Needed: an electrical bridge, 100,000 a year, between a bearing's inner ring (bore radius 7.5 mm) and a flat of a steel hexagon shaft, 5.555 mm from the axis. Neither turns, but a plastic hub separates them. From the face of the roller's housing, the ring lies at 7.3 to 16.3 mm. The hub has a slot 2.3 mm wide on both sides of its wall, with beds at radii 7.1 and 5.95 mm and a rounded saddle between them at 16.7 mm; the outer slot ends on a ledge at 6.3 mm, just in front of the ring. Ring and shaft are both pushed in from the saddle's side once the bridge is on the hub, and it has to hold itself there and leave the hub's wall unpierced. It carries static charge only.

The hub's wall may not be pierced, so the bridge goes over its end: a hairpin of 301 spring strip, 2 mm wide and 0.12 mm thick, stamped and formed with 0.5 mm inside bends. That thickness leaves it room to flex in gaps of only 0.4 mm.

Each leg is a bow with its crown at 11.8 mm, the middle of the ring. Free, the crowns stand 0.3 mm into the space of the ring and of the shaft's flat, so both are pressed for good once the parts are in. The legs slope away from the saddle, and ring and shaft ride up them.

Both legs are bent 0.2 mm closer than the wall, so the hairpin grips the hub during assembly. The outer leg ends in a foot turned outward over the ledge. The ring's face then closes over this foot, and the hairpin cannot climb off.

The model, in build123d:

```python
"""Shaft contact. One bow presses in the inner ring, the other on a flat of the shaft; it grips the hub, and the ring shuts its foot in."""

from build123d import *

BEARING_BORE_R = 7.5
BEARING_W = 9
BEARING_Z = 7.3
BEARING_MID = BEARING_Z + BEARING_W / 2
HUB_R = 8.5
HEX = 11.11  # 7/16 in
STRIP_T, STRIP_BEND, STRIP_ROOM = 0.12, 0.5, 0.3
HALF_T = STRIP_T / 2
PRELOAD = 0.3
GRIP = 0.2  # how much closer than its saddle a clip's toe is bent; the toe slides on as its bow flattens
SHAFT_STRIP_W = 2
FLAT_BED = 5.95
HUB_BED = 7.1
HUB_SADDLE_Z = 16.7
FOOT_Z = 6.9
SHAFT_CONTACT = [(HUB_R, FOOT_Z - STRIP_ROOM), (HUB_BED - HALF_T - GRIP, FOOT_Z), (BEARING_BORE_R + PRELOAD - HALF_T, BEARING_MID),
                 (HUB_BED + HALF_T, HUB_SADDLE_Z + HALF_T), (FLAT_BED - HALF_T, HUB_SADDLE_Z + HALF_T),
                 (HEX / 2 - PRELOAD + HALF_T, BEARING_MID), (FLAT_BED - HALF_T + GRIP, FOOT_Z)]
centre_line = SHAFT_CONTACT
width = SHAFT_STRIP_W

with BuildPart() as strip:
    with BuildSketch(Plane.XZ):
        with BuildLine():
            FilletPolyline(*centre_line, radius=STRIP_BEND + HALF_T)
        trace(line_width=STRIP_T)
    extrude(amount=width / 2, both=True)

result = strip.part
```
